Push-in terminals on a control transformer hold each wire by a spring that presses it against a metal bar.

Positions are from the inner face of the bar's lip (y) and the bar's floor (z).

- The lip is 2.4 mm high and takes the spring's thrust. The bar's corner there has a 0.8 mm inside radius. The contact wall stands at y = 16.1.
- Wires come down at y = 14.8: 0.5 to 2.5 mm2, solid or with ferrules, pushed in by hand.
- A 2.5 mm2 wire must stand a 50 N pull.
- A plastic post, radius 1.5, at y = 4.55, z = 13.54 supports the spring from inside. A hood, hollowed to radius 3.85 about y = 3.65, z = 12.1, covers it.
- A pusher bears down at y = 9.4 from z = 12.8, and travels 1.5 mm. That must open the clamp by 2.2 mm with less than 50 N.
- Side walls are 5.2 mm apart.
- No retightening, ever. Dry cabinet.
- 240,000 a year.

The spring has to press for years, yet open 2.2 mm on a 1.5 mm stroke. I use hard stainless 301 strip, 0.45 x 5 mm, sheared to length and formed. The 5 mm width leaves 0.1 mm a side.

A straight heel stands against the bar's lip, so most of the thrust closes through metal and little through plastic that creeps. A crown of 3.2 mm inside radius leads over the post into the leg.

The leg has two slopes. Once fitted, its root falls at 32 degrees, flat enough to lift the pusher again. After a knee the tip falls more steeply, at 58 degrees, and ends at the contact wall. An entering wire pushes it aside, while a pull drags the edge up and wedges it tighter.

The program draws the free spring. Formed to its fitted shape, it would only touch the wall: at roughly 4 N/mm, a 2.5 mm2 wire, 1.8 mm thick, would feel 7 N. So leg and tip are formed 4 degrees flatter, and the free tip stands about 0.7 mm beyond the wall, which gives 4 x (0.7 + 1.8) = 10 N. At assembly the leg is pressed down until the tip clears the wall. The preload also adds about a quarter to the release force: under the pusher, which travels 1.5 mm, the free leg stands nearly 0.4 mm higher.

I estimate only about 10 N on a 2.5 mm2 wire, so the edge must bite into the copper to hold 50 N. It is therefore left sharp and not tumbled. Grip, release force and opening are still to be tested.

CAD program (CadQuery, mm):

```python
"""Clamp spring, in its free shape. The origin lies on the axis of its crown."""

from math import cos, radians, sin
import cadquery as cq

BAR_T = 0.8
BAR_R = 0.8
BAR_Y = 21.1
BAR_FLOOR = 10.5
LIP_Y = 5
SPRING_T = 0.45
SPRING_W = 5
SPRING_R = 3.2
PRELOAD = 4  # degrees by which leg and tip are formed flatter than they lie when fitted
LEG_L, LEG_ANGLE, TIP_ANGLE = 6.6, 32, 58  # the leg's flat root lifts the pusher, its steep tip bites the wire
CROWN_Z = 23.4
CROWN_R = SPRING_R + SPRING_T
CROWN_Y = LIP_Y + CROWN_R
SPRING_HEEL = CROWN_Z - BAR_FLOOR - BAR_T - BAR_R
TIP_L = (BAR_Y - CROWN_Y - CROWN_R * sin(radians(TIP_ANGLE)) - LEG_L * cos(radians(LEG_ANGLE))) / cos(radians(TIP_ANGLE))
FREE_LEG_L = LEG_L + (SPRING_R + SPRING_T / 2) * radians(PRELOAD)  # the free crown wraps less of the strip


def leg_points(r):
    """Ends of the crown, leg, knee and tip on the face with bend radius r."""
    a, b = radians(LEG_ANGLE - PRELOAD), radians(TIP_ANGLE - PRELOAD)
    knee_y, knee_z = FREE_LEG_L * cos(a), -FREE_LEG_L * sin(a)
    crown = (r * sin(a), r * cos(a))
    leg = (knee_y + crown[0], knee_z + crown[1])
    knee = (knee_y + r * sin(b), knee_z + r * cos(b))
    tip = (knee[0] + TIP_L * cos(b), knee[1] - TIP_L * sin(b))
    return crown, leg, knee, tip


crown, leg, knee, tip = leg_points(CROWN_R)
crown_in, leg_in, knee_in, tip_in = leg_points(SPRING_R)

spring = (
    cq.Workplane("YZ")
    .moveTo(-CROWN_R, -SPRING_HEEL)
    .lineTo(-CROWN_R, 0)
    .tangentArcPoint(crown, relative=False)
    .lineTo(*leg)
    .tangentArcPoint(knee, relative=False)
    .lineTo(*tip)
    .lineTo(*tip_in)
    .lineTo(*knee_in)
    .tangentArcPoint(leg_in, relative=False)
    .lineTo(*crown_in)
    .tangentArcPoint((-SPRING_R, 0), relative=False)
    .lineTo(-SPRING_R, -SPRING_HEEL)
    .close()
    .extrude(SPRING_W / 2, both=True)
)

result = spring
```
